- Carries the electrical units of a battery-powered field robot, so that they can be wired on a bench and fitted in one go.
- Load: 14 sealed units, 17 kg together, and a control box of 240 x 150 mm. Their footprints add up to 0.22 m². Each unit has two M5 fixing points at opposite corners; the box has two. Their layout is free.
- Stands on a flat steel deck. Datum: centreline and front fixing points. M8 threads lie at ±355 mm, at 0 and 235 rearward.
- Cables pass through a deck opening of 420 x 60, centred 400 rearward.
- Room: 376 mm either side, from 20 ahead of the datum to 548 behind it.
- The underside can't be reached once fitted.
- Some units give off heat. Ground is rough.
- 30 a year.

Since nobody can hold a nut underneath, every unit must screw down from above. That needs threads in the sheet and room below them. I fold a low table from 3 mm 5052 aluminium, which is light and spreads the heat of the units.

The top is 664 x 558 mm, 0.37 m² against 0.22 of footprints, which leaves space for cables. Its sides drop and turn outward into feet along the full length, so the deck supports it from end to end. The top's underside stands 25 mm above the deck, clear of screw tips.

Thirty 6.4 mm holes take pressed M5 nuts: two for each of 14 units and two for the box. An opening of 420 x 60 lies above the deck's; a rubber edge guard snaps into it, so that its rim can't chafe the cables. Four 9 mm holes in the feet fit the M8 threads, outside the units, where a key reaches them.

CAD program (CadQuery, mm):

```python
"""Equipment tray. x runs from the centreline, y rearward and z up; the front fixing points lie at y = 150, and the deck's top at z = 662."""

import cadquery as cq

SIDES = (1, -1)
CLEARANCE = {3: 3.4, 4: 4.5, 5: 5.5, 6: 6.6, 8: 9, 10: 11, 12: 13.5}
CLINCH_HOLE = {4: 5.4, 5: 6.4, 6: 8.7}
RAIL_Z = 540
RAIL_H = 80
BEARER = 40
RAIL_TOP = RAIL_Z + RAIL_H
BEARER_TOP = RAIL_TOP + BEARER
DECK_T = 2
DECK_Z = BEARER_TOP + DECK_T
SHORT_BEARERS_Y = (150, 725, 1905)
NOSE_BEARER_Y = 385
TRAY_SCREW_X = 355
SLOT_Y = 550
SLOT = (420, 60, 12)
TRAY_X = 332
TRAY_Y = (132, 690)
TRAY_Z = 690
TRAY_T = 3
BOX_Y = 225
BOX_SCREW_X = 104
UNITS = {  # what it is, grams, size, places on the tray, terminals, finish
    "Isolator": ("lockable battery isolator switch 60 V 350 A with sealed terminals, IP67", 550, (96, 60, 70), [(265, 190)], 3, "red plastic"),
    "Main fuse": ("fuse holder with ANL fuse 300 A and tap fuses 15 A and 80 A, 80 V, sealed terminals, IP67", 350, (110, 50, 45), [(-155, 650)], 4, "black plastic"),
    "Contactor": ("main contactor 80 V 400 A, coil 24 V, with precharge and sealed terminals, IP67", 650, (86, 66, 72), [(-40, 645)], 3, "black plastic"),
    "Distributor": ("fused power distributor 80 V 400 A with CAN hub, IP67", 2400, (300, 74, 50), [(170, 645)], 15, "dark grey plastic"),
    "Converter 24 V": ("DC converter 51 V to 24 V 600 W, limited to 25 A, IP67", 1900, (100, 100, 50), [(275, 545)], 3, "aluminium"),
    "Fuse block": ("fuse block 24 V with blade fuses 5 A, 7.5 A and 7.5 A, IP67", 150, (76, 50, 36), [(170, 262)], 4, "black plastic"),
    "Brake chopper": ("brake chopper that clamps at 60 V, with its resistor for 6 kW and 5 kJ, IP67", 1300, (100, 100, 60), [(-275, 547)], 1, "aluminium"),
    "Converter 12 V": ("DC converter 24 V to 12 V 120 W, IP67", 450, (100, 70, 32), [(265, 275)], 2, "aluminium"),
    "Traction controller": ("brushless motor controller 51 V 120 A with field weakening, safe torque off and CAN, IP67", 2600, (190, 150, 66), [(-225, 415), (225, 415)], 4, "aluminium"),
    "Computer": ("fanless navigation computer 12 V 60 W with inertial unit, IP67", 2700, (210, 120, 68), [(0, 420)], 12, "dark grey paint"),
    "Safety relay": ("two-channel safety controller 24 V with relay outputs, speed monitor and reset, IP67", 700, (190, 80, 45), [(-228, 235)], 20, "yellow plastic"),
    "Charge socket": ("charging socket 80 V 60 A with fuse, cap and drive interlock", 450, (110, 50, 45), [(-240, 162)], 3, "grey plastic"),
    "Radio": ("remote control receiver 12 V with radio stop and aerial socket, IP67", 400, (100, 70, 35), [(-275, 640)], 3, "black plastic")}

TRAY_SCREWS = [(s * TRAY_SCREW_X, y) for s in SIDES for y in (SHORT_BEARERS_Y[0], NOSE_BEARER_Y)]


def unit_feet(name):
    long, wide, _ = UNITS[name][2]
    return [(s * (long / 2 - 8), s * (wide / 2 - 8)) for s in SIDES]


UNIT_SCREWS = [(x + foot[0], y + foot[1]) for name, row in UNITS.items() for x, y in row[3] for foot in unit_feet(name)]
BOX_SCREWS = [(s * BOX_SCREW_X, BOX_Y) for s in SIDES]
TRAY_NUTS = UNIT_SCREWS + BOX_SCREWS

foot = TRAY_SCREW_X + 17
r_in, r_out = TRAY_T, 2 * TRAY_T  # bend radii

# Half of the folded section, drawn from the centreline out to the foot and back
tray = (
    cq.Workplane("XZ", origin=(0, TRAY_Y[0], 0))
    .moveTo(0, TRAY_Z)
    .lineTo(TRAY_X - r_out, TRAY_Z)
    .tangentArcPoint((r_out, -r_out))
    .lineTo(TRAY_X, DECK_Z + TRAY_T + r_in)
    .tangentArcPoint((r_in, -r_in))
    .lineTo(foot, DECK_Z + TRAY_T)
    .lineTo(foot, DECK_Z)
    .lineTo(TRAY_X + r_in, DECK_Z)
    .tangentArcPoint((-r_out, r_out))
    .lineTo(TRAY_X - TRAY_T, TRAY_Z - r_out)
    .tangentArcPoint((-r_in, r_in))
    .lineTo(0, TRAY_Z - TRAY_T)
    .close()
    .extrude(TRAY_Y[0] - TRAY_Y[1])
    .mirror("YZ", union=True)
)

slot = (
    cq.Workplane("XY", origin=(0, SLOT_Y, TRAY_Z - TRAY_T))
    .box(SLOT[0], SLOT[1], TRAY_T, centered=(True, True, False))
    .edges("|Z")
    .fillet(SLOT[2])
)
nut_holes = (
    cq.Workplane("XY", origin=(0, 0, TRAY_Z - TRAY_T))
    .pushPoints(TRAY_NUTS)
    .circle(CLINCH_HOLE[5] / 2)
    .extrude(TRAY_T)
)
screw_holes = (
    cq.Workplane("XY", origin=(0, 0, DECK_Z))
    .pushPoints(TRAY_SCREWS)
    .circle(CLEARANCE[8] / 2)
    .extrude(TRAY_T)
)

result = tray.cut(slot).cut(nut_holes).cut(screw_holes)
```
